A wearable controller hangs both its arms on a cross beam, an aluminium box tube with 2 mm walls and 31 mm of height inside. Four M4 screws come from behind, through a back plate and the beam's rear wall. This part sits inside the beam and receives them.

Measured from the beam's centre:
- Screws at 16 mm to either side, 6 mm above and 8 mm below. 4 mm of each reaches past the wall.
- An arm forced against its stop brings 29 Nm about the beam's length. Let the two rows of screws take it as a couple.
- Cable bushes begin 31 mm to either side and stay free.
- It can only be brought in along the tube, from its open end, and must not turn while the screws are driven.
- Indoors, dry; 20 a year.

The beam's 2 mm wall holds fewer than three turns of M4, so the thread has to come from a separate piece behind it. One plate for all four screws can't spin, and it is a single thing to hold deep inside the tube.

The rows are 14 mm apart: 29 Nm / 14 mm / 2 = 1,040 N a screw. Over 4 mm of thread, about 22 mm² in shear, that is 47 MPa, which 304 stainless takes easily. Thicker plate would gain nothing, as the screws end there.

It is laser-cut from 4 mm sheet, then drilled and tapped. At 48 × 28 mm it leaves 7 to 8 mm from each hole's centre to the edge and stays clear of the bushes. The outline is centred on the screws, 1 mm below the beam's centre, so it has 0.5 mm of room underneath and 2.5 mm above.

The model, in OpenSCAD:

```openscad
// Nut plate.

$fn = 96;

yoke_screws = [for (x = [-16, 16], z = [-8, 6]) [x, z]];
nut_plate = [48, 28, 4];
corner_radius = 3;
screw_hole_d = 4;
eps = 0.01;

module nut_plate_plan() {
    translate([0, -1])
        offset(r = corner_radius)
            square([nut_plate[0] - 2 * corner_radius, nut_plate[1] - 2 * corner_radius], center = true);
}

difference() {
    linear_extrude(height = nut_plate[2])
        nut_plate_plan();

    for (at = yoke_screws)
        translate([at[0], at[1], -eps])
            cylinder(d = screw_hole_d, h = nut_plate[2] + 2 * eps);
}
```
